Cover the encoder at the rear of a 60 mm square motor. Datum: the cover's gasket face, distances rearward. It may reach 24 mm back.

The shield in front is 60 across, with corners cut back. Four lugs at radius 24.35 stand 1.2 into the cover. Between the two lies a 1 mm silicone gasket, squeezed to 0.8 when the cover comes down on the shield's four 4 mm pads, at radius 26 on the diagonals. On each side the 5.5 mm head of an M3 screw (26.8 out, −16 aside) stands 2.2 past the face, and an M2.5 screw (27.4, 16.6; top 26.5, 15.4) runs forward into the housing. Inside is a 38 mm encoder board whose screw heads reach 13.2, with a loop of thin cores round it at radius 21.6.

The feedback cable's elbow stands on top, at 5.5: collar 9.4, stem 7, O-ring 7 x 1. Its collar and an inner clip grip the wall 2.4 apart. The clip reaches 9.3 back. Its tab rests at 6.0, on an M2.5 screw 7.8 aside and 21.8 above the axis. Someone may pull the cable with 30 N. Hose water; 20,000 yearly.

The cable's pull and the hose call for a stiff shell, and the volume pays for a die: A380, die-cast and painted, with the gasket face milled bright.

It is 15.7 mm long. A 2 mm end wall leaves a room 13.7 deep, half a millimetre past the board's screw heads. The room is a 49 mm circle, which fits over the shield's lugs, widened by two crossed arms to give space for cores and clip. The walls behind the arms are 2.7 mm.

Each side has two notches. One in front, 3.7 deep, clears the shield's screw head. One at the rear, 3.5 deep, sinks the cover screw's 2.5 mm head below the end face.

For the elbow, the top wall is spot-faced outside, 29.7 from the axis, and milled flat inside, at 27.3, which makes the 2.4 mm grip exact. Between them a stepped hole has an 8.6 mm recess for the O-ring, a 20% squeeze, and a 7.1 mm bore for the stem. A boss inside carries the clip's thread. The flat over its tab is milled 5.7 deep, which clears the clip's bend (1.6 mm outside radius) by 0.15 mm and stops 0.3 mm short of the boss. If it ended at the tab's front face, 5.2 deep, the drafted wall beyond would stand up to 0.18 mm into the bend and hold the tab about 0.26 mm off the boss.

The part in CadQuery (millimetres):

```python
"""Encoder cover.

z runs forward from the gasket face, so the brief's rearward distances are negative here; y is up. The keeper is the elbow's inner clip.
"""

import math
import cadquery as cq

FRAME = 60
HOUSING_L = 55
LOBE = 19.2  # half the width of a side face
RELIEF = 24.2  # where a ledge meets the corner's slanted face
EDGE_R = 0.8
SCREW_OUT, SCREW_ASIDE = 26.8, 16  # the middle of a lobe; the lobes take the shield's and the cover's screws in turn
COVER_SCREW = (27.4, 16.6)  # out and aside
TOP_SCREW = (26.5, 15.4)  # the top one stands further in, so that shield, gasket and cover fit one way only
STOCK = 0.5  # on machined faces
DRAFT = 3
COVER_DRAFT = 1.2
CAST_R = 0.8
LEAD_IN = 0.4
M25, M25_DRILL, M25_CLEAR = 2.5, 2.05, 2.9
CHIP_ROOM = 1.5  # drilled beyond a blind thread
SHIELD_T = 4.5
ORING_WIDTH = 1.35
ORING_DEPTH = 0.8
GASKET_FITTED = 0.8
COVER_AT = HOUSING_L + SHIELD_T + GASKET_FITTED
COVER_L = 15.7
COVER_END, COVER_WALL = 2, 2.7
ROOM_D, ROOM_ARM = 49, 20
NOTCH = 3.2  # from the middle of a lobe to the walls of its notch
FRONT_NOTCH, REAR_NOTCH = 3.7, 3.5
ELBOW_AT = 65.8
ELBOW_COLLAR = 9.4
ELBOW_STEM = 7
ELBOW_PLAY = 0.1
ELBOW_SQUARE = 5
ELBOW_SPOT = 0.3  # its seat is spot-faced
KEEPER_TO = 9.3
KEEPER_PRONG = 1.7
KEEPER_SCREW = (-7.8, 21.8)
KEEPER_TAB_W = 5
KEEPER_BOSS, KEEPER_BOSS_R, KEEPER_SEAT, KEEPER_THREAD = 5.6, 2.5, 6, 5
KEEPER_CUTTER = 3  # it takes the draft off the wall over the keeper
KEEPER_SHORT = 0.3  # over the tab it goes past the keeper's bend, and stops this far short of the boss
QUARTERS = (0, 90, 180, 270)


def lean(height, degrees):
    """How far a drafted wall leans over its height."""
    return height * math.tan(math.radians(degrees))


def turned(x, y, degrees):
    c, s = math.cos(math.radians(degrees)), math.sin(math.radians(degrees))
    return (x * c - y * s, x * s + y * c)


def oblong(x0, x1, y0, y1):
    return cq.Sketch().push([((x0 + x1) / 2, (y0 + y1) / 2)]).rect(x1 - x0, y1 - y0).reset()


def drafted(outline, start, end, angle):
    """An outline extruded from z = start to z = end, with its walls leaning in by the draft angle."""
    prism = cq.Workplane("XY").placeSketch(outline).extrude(abs(end - start), taper=angle)
    if end < start:
        prism = prism.mirror("XY")
    return prism.translate((0, 0, start))


def body_outline():
    side = FRAME / 2
    root = LOBE + lean(side - RELIEF, DRAFT)
    corner = [(side, LOBE), (RELIEF, root), (root, RELIEF), (LOBE, side)]
    points = [turned(x, y, angle) for angle in QUARTERS for x, y in corner]
    return cq.Sketch().polygon([*points, points[0]]).vertices().fillet(EDGE_R)


def notch_outline(lobe, grow=0):
    """Room for the head of the screw in the upper (1) or lower (-1) lobe of the +x side."""
    x, y, x_out, y_out = SCREW_OUT - NOTCH - grow, lobe * (SCREW_ASIDE - NOTCH - grow), FRAME / 2 + NOTCH, lobe * (LOBE + NOTCH)
    outline = oblong(x, x_out, min(y, y_out), max(y, y_out))
    return outline.vertices(cq.NearestToPointSelector((x, y, 0))).fillet(NOTCH / 2)


COVER_SCREWS = [turned(*(TOP_SCREW if angle == 90 else COVER_SCREW), angle) for angle in QUARTERS]
ELBOW_DEPTH = ELBOW_AT - COVER_AT
KEEPER_WALL = FRAME / 2 - COVER_WALL
ELBOW_HOLES = [(ELBOW_COLLAR + 2 * ELBOW_PLAY, ELBOW_SPOT), (ELBOW_STEM + 2 * ORING_DEPTH, ELBOW_SPOT + ORING_WIDTH), (ELBOW_STEM + ELBOW_PLAY, COVER_WALL + 1)]
KEEPER_HALF = (ELBOW_SQUARE + ELBOW_PLAY) / 2 + KEEPER_PRONG
KEEPER_TAB = (KEEPER_SCREW[0] - KEEPER_TAB_W / 2, KEEPER_SCREW[0] + KEEPER_TAB_W / 2)
KEEPER_PASSES = [(KEEPER_TAB[0], -KEEPER_HALF, KEEPER_SEAT - KEEPER_SHORT), (-KEEPER_HALF, KEEPER_HALF, KEEPER_TO + STOCK)]  # of the cutter: from, to and depth


def cover_hollow():
    """The room for the encoder, with a bay and a boss for the keeper, and the notches over the shield's screws."""
    depth, (x, y), boss = COVER_L - COVER_END, KEEPER_SCREW, KEEPER_BOSS / 2
    room = (
        cq.Sketch()
        .circle(ROOM_D / 2)
        .rect(FRAME - 2 * COVER_WALL, ROOM_ARM)
        .rect(ROOM_ARM, FRAME - 2 * COVER_WALL)
        .clean()
        .vertices()
        .fillet(2)
    )
    boss_outline = oblong(x - 2 * boss, x + boss, y - boss, FRAME / 2).vertices().fillet(KEEPER_BOSS_R)
    hollow = drafted(room, 0, -depth, DRAFT).cut(drafted(boss_outline, -depth, -KEEPER_SEAT, DRAFT))

    # The upright edges where the boss meets the room's wall
    middle = -(depth + KEEPER_SEAT) / 2
    hollow = hollow.edges(
        cq.NearestToPointSelector((x - 2 * boss, y - boss / 2, middle))
        + cq.NearestToPointSelector((x + boss, KEEPER_WALL, middle))
    ).fillet(1.5)
    hollow = hollow.faces("<Z").edges().fillet(CAST_R)

    bay = oblong(KEEPER_TAB[0] - KEEPER_CUTTER / 2 - LEAD_IN, 0, y - boss - 1, KEEPER_WALL - 0.1).vertices().fillet(1.5)
    hollow = hollow.union(drafted(bay, STOCK, -KEEPER_SEAT, DRAFT))
    notch = drafted(notch_outline(-1, lean(FRONT_NOTCH, DRAFT)), STOCK, -FRONT_NOTCH, DRAFT)
    for angle in QUARTERS:
        hollow = hollow.union(notch.rotate((0, 0, 0), (0, 0, 1), angle))
    return hollow


def cover_body():
    """Its origin lies on the gasket face."""
    body = drafted(body_outline(), STOCK, -COVER_L, COVER_DRAFT).faces("<Z").edges().fillet(LEAD_IN)
    notch = drafted(notch_outline(1, lean(REAR_NOTCH, DRAFT)), -COVER_L, REAR_NOTCH - COVER_L, DRAFT)
    for angle in QUARTERS:
        body = body.cut(notch.rotate((0, 0, 0), (0, 0, 1), angle))
    return body


def make_cover():
    cover = cover_body()
    cover = cover.cut(cq.Workplane("XY").box(2 * FRAME, 2 * FRAME, 2 * STOCK, centered=(True, True, False)))  # the gasket face is milled
    cover = cover.cut(cover_hollow())
    cover = cover.cut(cq.Workplane("XY").pushPoints(COVER_SCREWS).circle(M25_CLEAR / 2).extrude(-COVER_L))

    # For the elbow: its seat, the O-ring's recess and the stem's hole
    for d, depth in ELBOW_HOLES:
        cover = cover.cut(cq.Workplane("XZ", origin=(0, FRAME / 2, -ELBOW_DEPTH)).circle(d / 2).extrude(depth))

    # For the keeper: a flat on the wall, and its screw's thread
    for start, end, depth in KEEPER_PASSES:
        cover = cover.cut(
            cq.Workplane("XY")
            .center((start + end) / 2, KEEPER_WALL - KEEPER_CUTTER / 2)
            .slot2D(end - start + KEEPER_CUTTER, KEEPER_CUTTER)
            .extrude(-depth)
        )
    for d, depth in [(M25, KEEPER_THREAD), (M25_DRILL, KEEPER_THREAD + CHIP_ROOM)]:
        cover = cover.cut(cq.Workplane("XY", origin=(*KEEPER_SCREW, -KEEPER_SEAT)).circle(d / 2).extrude(-depth))
    return cover


result = make_cover()
```
